One panel carries the 400 V gear of an outdoor substation (300 a year) and, once wired, passes an 892 mm wide door opening. With x from its middle and z from the lower cabinet bolts (M8 at x ±426, z 0 and 580), it takes M10 standoffs at x ±50 and ±150, z 520 and 640; M6 standoffs at x ±370, z 180, 240, 300 and 360; a heater on M5 at x −372, z 402 and 462; and eight current transformers on M5 at (−22, −8) and (22, 38) from x −50, 50, 150 at z 391, x −50, 150 at z 452 and x −305, −235, 290 at z 425. Device bridges reaching x ±400 are welded to its front, standoff bolts with 10 mm heads enter from behind, an insulating plate starts at z 680.5, and the switch handle may be pulled with 245 N.

The standoff bolts need room behind the panel, so it cannot lie flat on the cabinet wall. I fold it as a wide top hat, 25 mm high, in 2.5 mm sheet. That leaves 22.5 mm behind the face, and the 10 mm bolt heads stay 12.5 mm off the wall.

The face is 820 mm wide, enough for the bridges, which span 800 mm. The feet bring the width to 880 mm, 6 mm less than the door opening on each side. The top edge stops 10.5 mm below the insulating plate.

All 38 holes are laser-cut in the flat sheet, so the gear lines up without marking out. The heater and transformer holes are 6.4 mm, for pressed-in M5 nuts: those screws then go in from the front, even with the panel in the cabinet.

Galvanised sheet needs no paint, which would get in the way of the spot welds. The face is flat between its side bends, so its give under the 245 N pull is to be tested.

The part in CadQuery (millimetres):

```python
"""Mounting panel. x runs from its middle, y up from its bottom edge, 40 below the lower cabinet bolts, and z forward from the cabinet wall.

The heights in the constants count from the substation's underside, 480 below those bolts.
"""

import cadquery as cq

SIDES = (-1, 1)
CLEAR = {3: 3.4, 4: 4.5, 5: 5.5, 6: 6.6, 8: 9, 10: 11, 12: 13.5, 16: 17.5}
CLINCH = {5: (6.4, 8.7, 2), 6: (8.7, 11, 4)}  # hole, body, height
PANEL, PANEL_T, PANEL_Z = (820, 25, 880), 2.5, (440, 1150)  # crown, height, over the feet
PANEL_FIX = [(s * 426, z) for s in SIDES for z in (480, 1060)]
POLE_X = (-150, -50, 50, 150)  # N, L1, L2, L3
BUS_Z = (840, 780, 720, 660)
BUS_FIX = 740
NEUTRAL_LUG_X = (-305, -235, 290)
CT_FIX = ((-22, -8), (22, 38))
CT_PLACES = [(x, 871) for x in POLE_X[1:]] + [(x, 932) for x in POLE_X[1::2]] + [(x, 905) for x in NEUTRAL_LUG_X]
HEATER = (-372, 912)
HEATER_FIX = 60
PIVOT_Z = 1000
CONTACT_R = 120


def about(width, middle=0):
    return middle - width / 2, middle + width / 2


def hat(crown, high, feet, t, length):
    """A top hat of bent sheet, by its outside sizes; its bends have the inside radius t."""
    x, r = crown / 2, 2 * t
    return (
        cq.Workplane("XZ")
        .moveTo(0, high - t)
        .lineTo(x - r, high - t)
        .tangentArcPoint((x - t, high - r), relative=False)
        .lineTo(x - t, r)
        .tangentArcPoint((x + t, 0), relative=False)
        .lineTo(feet / 2, 0)
        .lineTo(feet / 2, t)
        .lineTo(x + t, t)
        .tangentArcPoint((x, r), relative=False)
        .lineTo(x, high - r)
        .tangentArcPoint((x - r, high), relative=False)
        .lineTo(0, high)
        .close()
        .extrude(-length)
        .mirror("YZ", union=True)
    )


def panel_screws():
    return [(x + dx, z + dz) for x, z in CT_PLACES for dx, dz in CT_FIX] + [(HEATER[0], z) for z in about(HEATER_FIX, HEATER[1])]


panel = hat(*PANEL, PANEL_T, PANEL_Z[1] - PANEL_Z[0])
top = cq.Workplane("XY", origin=(0, 0, PANEL[1]))
for d, places in (
    (CLEAR[8], PANEL_FIX),
    (CLEAR[10], [(x, PIVOT_Z + r) for x in POLE_X for r in (0, CONTACT_R)]),
    (CLEAR[6], [(x, z) for x in about(BUS_FIX) for z in BUS_Z]),
    (CLINCH[5][0], panel_screws()),
):
    panel = panel.copyWorkplane(top).pushPoints([(x, z - PANEL_Z[0]) for x, z in places]).hole(d)

result = panel
```
